The installer lays eight wires in this loose piece and pushes it onto a jack's cutting terminals. Datum: centre of the jack's front, x rearward, z up; positions are for the fully pushed state.

- Wires: insulation up to 1.5 mm, arriving from behind along the middle as four pairs. They must end up across the terminals at x 21, z ±1.5 and ±4.5, on both sides.
- Terminal towers: two rows, y ±2.5 to ±4.9, z ±6.6, from x 19.55 to 23.1. Their tips stop this piece.
- Guide posts: beyond z ±7.55. A key at the top, 1.4 mm wide, z 6.8 to 7.75, reaches x 22.8.
- Two hinged covers push at x 24.3, outward of y ±5.5, with 200 N in all, sliding from the top and bottom edges toward the middle.
- Metal walls stand at about y ±6.5. Cut wire ends must withstand 1,000 V DC to them.
- V-0. Yearly quantity: 500,000.

Thin rails must push each wire home without giving way, so I choose V-0 PBT with 30% glass, injection-moulded in a two-part mould.

Each wire crosses an inner and an outer rail, both 0.75 mm thick, with the tower between them at 0.1 mm clearance. The wire is thus held on both sides of its terminal. The notches narrow from 1.8 to 1.2 mm and pinch the insulation. Their floors at x 21.75 put a 1.5 mm wire's centre at x 21.

The pairs enter through two openings, each 3.3 mm wide, parted by a web.

The rails end at y ±5.75. Wires trimmed flush there stay about 0.8 mm from the metal. The back is wider, to ±6.25, and gives the covers a land 0.75 mm wide. Its top and bottom edges are sloped and rounded where the covers first meet it.

A keyway at the top only stops the cap going on upside down.

CAD program (FreeCAD, mm):

```python
"""Wire cap."""

import math

import FreeCAD as App
import Part
from FreeCAD import Vector

WIDTH = 14.8
DRAFT = 0.5
PRESS_X = 24.3
IDC_Y = 3.7
IDC_PITCH = 3
FORKS = [((row - 1.5) * IDC_PITCH, -1 if row % 2 else 1) for row in range(4)]  # the terminals' heights; the second figure of each is not used here
PLATE_X, TOWER_X, TOWER_W, TOWER_Z = (18.5, 19.55), (16.6, 23.1), 2.4, 6.6
WIRE_X, WIRE_D = 21, 1.5  # where the wires come to lie, and their insulation
PLAY = 0.1
CAP_Y, CAP_BACK_Y, CAP_Z, CAP_CHAMFER, RAIL_T, KEY_Y = 5.75, 6.25, 7.45, (0.6, 1.25), 0.75, 0.7


def mirrored(half):
    """A closed outline from its upper half, whose heights count from a middle line."""
    return half + [(u, -v) for u, v in reversed(half)] + half[:1]


def drafted(start, end, y, z, width, height):
    """A block along X, centred on y and z, that has its full width and height at start and narrows towards end."""
    length = abs(end - start)
    inset = length * math.tan(math.radians(DRAFT))
    w, h = width / 2, height / 2
    block = Part.makeWedge(-h, 0, -w, -w + inset, -h + inset, h, length, w, w - inset, h - inset)
    up, along = Vector(0, 0, 1), Vector(math.copysign(1, end - start), 0, 0)
    block.Placement = App.Placement(Vector(start, y, z), App.Rotation(up, along, up.cross(along)))
    return block


def rounded(outline, y, length, radius):
    """An XZ outline extruded along Y from y, with its corners farthest along X rounded."""
    wire = Part.makePolygon([Vector(u, y, v) for u, v in outline])
    prism = Part.Face(wire).extrude(Vector(0, length, 0))
    x_max = max(u for u, _ in outline)
    corners = [
        e
        for e in prism.Edges
        if all(abs(v.X - x_max) < 1e-6 for v in e.Vertexes)
        and abs(e.Vertexes[0].Y - e.Vertexes[-1].Y) > 1e-6
    ]
    return prism.makeFillet(radius, corners)


# lays each wire across two notched rails, between which the towers enter; the cut ends stay 0.8 from the metal walls
seat, tip = TOWER_X[1], PLATE_X[1] + 0.2
inner, outer = IDC_Y - TOWER_W / 2 - PLAY, IDC_Y + TOWER_W / 2 + PLAY
cap = drafted(seat, tip, 0, 0, 2 * CAP_Y, 2 * CAP_Z)

# the hinged covers slide on its back
back = rounded(
    mirrored([(seat, CAP_Z), (PRESS_X - CAP_CHAMFER[0], CAP_Z), (PRESS_X, CAP_Z - CAP_CHAMFER[1])]),
    -CAP_BACK_Y,
    2 * CAP_BACK_Y,
    2,
)
cap = cap.fuse(back)

towers = [drafted(tip, seat, y, 0, outer - inner, 2 * (TOWER_Z + PLAY)) for y in (-IDC_Y, IDC_Y)]
cap = cap.cut(towers)

# two openings, each for two pairs, and the keyway
z0, z1 = RAIL_T / 2, TOWER_Z - 0.7
openings = [
    drafted(tip, PRESS_X, 0, z, 2 * (inner - RAIL_T), z1 - z0)
    for z in ((z0 + z1) / 2, -(z0 + z1) / 2)
]
keyway = Part.makeBox(
    seat - tip,
    2 * (KEY_Y + PLAY),
    CAP_Z + 1 - (TOWER_Z + 0.1),
    Vector(tip, -(KEY_Y + PLAY), TOWER_Z + 0.1),
)
cap = cap.cut(openings).cut(keyway)

# notches that pinch the insulation
notch = mirrored([(tip, 0.9), (tip + 0.5, WIRE_D / 2), (WIRE_X + WIRE_D / 2, 0.6)])
cutters = [rounded(notch, y, WIDTH - 1.5, 0.55) for y in (-WIDTH, 1.5)]
for z, _ in FORKS:
    cap = cap.cut([cutter.translated(Vector(0, 0, z)) for cutter in cutters])

result = cap.removeSplitter()
Part.show(result)
```
